Once an installer has laid eight wires in their slots, this part pushes them home, keeps them there, and can be taken off again by hand. Measure from the middle between two rows of plastic towers, with depth from their tips. The rows fill |x| 3.25 to 7.35. Slots cross them at y ±2.1 and ±4.7, at least 0.66 wide. Metal forks 0.46 thick stand in the slots at |x| 4.9, from depth 1.7 on. Wires about 1 thick must end with their centres at depth 4.1, which takes up to 190 N a row. At y 0 each row's outer face has a catch bar, depth 2.2 to 2.65, its far side undercut by 15 degrees, with a recess 1.7 wide and 0.55 deep beyond it. Jacks stand at 20 mm centres. Our presses fill thin, high ribs poorly in stiff-flowing resins. V-0, 1,000,000 a year.

Eight thin cross walls do the pushing. They are 0.6 thick to enter the slots and reach 3.6 deep, which puts a 1 mm wire's centre at 4.1. A relief 1.5 wide in each clears the fork, so the wire is pushed on both sides of the metal. Ribs this thin and high call for an easy-flowing resin, so I mould the cap in V-0 PA6.

Four walls, 0.8 thick, straddle the tower rows with 0.1 of play and guide the cap on. The 1.8 base stops on the towers' tips and has a shallow dish for the thumb. The thumb only sets the cap in place: both rows together take up to 380 N, so flat-jawed pliers must press it home.

A claw in each outer wall catches its bar by 0.35, with a face undercut by 15 degrees. It belongs to a rocker on two thin necks: pinching the ledge at the base swings the claw out. Over the ledges the cap is 17.8 wide, inside the 20 pitch. Windows under the claws let the steel through, so two mould halves suffice. The necks will stand only a few removals.

The part in FreeCAD (millimetres):

```python
"""Cap. z runs from the thumb face, at 0, toward the jack; the towers' tips, where depth begins, lie at z 1.8."""

from math import radians, tan

import FreeCAD as App
import Part
from FreeCAD import Vector

DRAFT = 0.5
RAKE = 15  # degrees by which the claws are undercut, like the bars they catch, so that a pull draws them in
BODY_W = 16.5
ROW_X = 5.2
SLOTS = (-4.7, -2.1, 2.1, 4.7)
CAP_L, CAP_H, CAP_BASE, CAP_WALL, CAP_R, CAP_CHAMFER, CAP_INNER_X = 13.6, 5.4, 1.8, 0.8, 1.2, 0.5, 2.75
RELIEF_W, RELIEF_Z = 1.5, 2.4
PUSHER_T = 0.6
FINGER_W, FINGER_Z, ROCKER_W, ROCKER_Z, SLIT = 2.6, 2.5, 5.7, 3.0, 0.55
ROCKER_X, PINCH_X, PINCH_Z = 7.65, 8.9, 1.1
SHUT_OFF = 3  # degrees by which the back of a rocker's window leans, since the mould's halves shut along it
CLAW_W = 1.45
CLAW_X = 7.0
CLAW_Z = 4.6
DISH_W, DISH_DEPTH, DISH_Y, DISH_R, DISH_SLANT = 8.4, 0.4, -5.1, 4.8, 60
UNDERCUT = tan(radians(RAKE))
SIDE, SHUT_SLOPE = BODY_W / 2, tan(radians(SHUT_OFF))


def block(x_min, x_max, width, z_min, z_max):
    """A box centred on y = 0."""
    return Part.makeBox(x_max - x_min, width, z_max - z_min, Vector(x_min, -width / 2, z_min))


def prism(points, width):
    """An (x, z) outline extruded along y, centred on y = 0."""
    corners = [Vector(x, -width / 2, z) for x, z in points]
    return Part.Face(Part.makePolygon(corners + corners[:1])).extrude(Vector(0, width, 0))


def drafted(x, y, width, length):
    """A rib centred on (x, y) that rises from the base to the cap's full height, with draft on all four sides."""
    height = CAP_H - CAP_BASE
    inset = height * tan(radians(DRAFT))
    w, l = width / 2, length / 2
    rib = Part.makeWedge(-w, 0, -l, inset - l, inset - w, w, height, l, l - inset, w - inset)
    rib.rotate(Vector(0, 0, 0), Vector(1, 0, 0), 90)
    rib.translate(Vector(x, y, CAP_BASE))
    return rib


def mirrored(shape):
    """The same shape on the left side."""
    return shape.mirror(Vector(0, 0, 0), Vector(1, 0, 0))


def rocker_window():
    """The window behind the right rocker and the slit at each end of it; its back leans in line with the claw's tip."""
    back = [(CLAW_X - (CLAW_Z - z) * SHUT_SLOPE, z) for z in (ROCKER_Z, 0)]
    rocker = block(ROCKER_X, PINCH_X, ROCKER_W, 0, ROCKER_Z)
    window = prism([*back, (SIDE + ROCKER_Z * SHUT_SLOPE, 0), (SIDE, ROCKER_Z)], ROCKER_W + 2 * SLIT)
    return window.cut(rocker)


# Base with its thumb dish
base = block(-SIDE, SIDE, CAP_L, 0, CAP_BASE)
base = base.makeChamfer(
    CAP_CHAMFER,
    [e for e in base.Edges if e.CenterOfMass.z < 0.01 and abs(e.CenterOfMass.x) > SIDE - 0.01],
)
left, top, right = (
    Vector(-DISH_W / 2, -CAP_L, 0),
    Vector(0, -CAP_L, DISH_DEPTH),
    Vector(DISH_W / 2, -CAP_L, 0),
)
hollow = Part.Face(
    Part.Wire([Part.Arc(left, top, right).toShape(), Part.makeLine(right, left)])
).extrude(Vector(0, 2 * CAP_L, 0))
dish_end = DISH_Y + DISH_R
dish = (
    Part.makeCone(DISH_R, DISH_R - CAP_BASE * tan(radians(DISH_SLANT)), CAP_BASE, Vector(0, dish_end, 0))
    .fuse(Part.makeBox(2 * DISH_R, CAP_L, CAP_BASE, Vector(-DISH_R, dish_end, 0)))
    .common(hollow)
)
cap = base.cut(dish)

# Four walls that straddle the tower rows, and between them eight wire pushers, relieved for the forks
outer = SIDE - CAP_WALL / 2
walls = [drafted(x, 0, CAP_WALL, CAP_L) for x in (-outer, -CAP_INNER_X, CAP_INNER_X, outer)]
cap = cap.fuse(walls)
cap = cap.makeFillet(
    CAP_R,
    [e for e in cap.Edges if e.CenterOfMass.z > CAP_H - 0.01 and abs(e.CenterOfMass.y) > CAP_L / 4],
)
pushers = [drafted(side * ROW_X, y, outer - CAP_INNER_X, PUSHER_T) for side in (1, -1) for y in SLOTS]
r = RELIEF_W / 2
a, b, c, d, e = (
    Vector(x, -CAP_L, z)
    for x, z in (
        (ROW_X - r, RELIEF_Z + r),
        (ROW_X, RELIEF_Z),
        (ROW_X + r, RELIEF_Z + r),
        (ROW_X + r, CAP_H + r),
        (ROW_X - r, CAP_H + r),
    )
)
relief = Part.Face(
    Part.Wire([Part.Arc(a, b, c).toShape(), Part.makeLine(c, d), Part.makeLine(d, e), Part.makeLine(e, a)])
).extrude(Vector(0, 2 * CAP_L, 0))
cap = cap.fuse([pusher.cut([relief, mirrored(relief)]) for pusher in pushers])

# A rocker in each outer wall: pinching its ledge lifts its claw
finger = block(ROCKER_X, SIDE, FINGER_W, FINGER_Z, CAP_H)
gap = (
    block(SIDE - CAP_WALL, SIDE, FINGER_W + 2 * SLIT, FINGER_Z, CAP_H)
    .cut(finger)
    .fuse(rocker_window())
)
ledge = block(ROCKER_X, PINCH_X, ROCKER_W, 0, PINCH_Z)
ledge = ledge.makeFillet(
    CAP_CHAMFER,
    [e for e in ledge.Edges if e.CenterOfMass.x > PINCH_X - 0.01 and e.CenterOfMass.z < 0.01],
)
claw = prism(
    [
        (CLAW_X, CLAW_Z),
        (ROCKER_X, CLAW_Z + (ROCKER_X - CLAW_X) * UNDERCUT),
        (ROCKER_X, CAP_H),
        (SIDE - CAP_WALL, CAP_H),
    ],
    CLAW_W,
)
for tool in (gap, mirrored(gap)):
    cap = cap.cut(tool)
for part in (ledge, claw):
    cap = cap.fuse([part, mirrored(part)])

result = cap.removeSplitter()
Part.show(result)
```
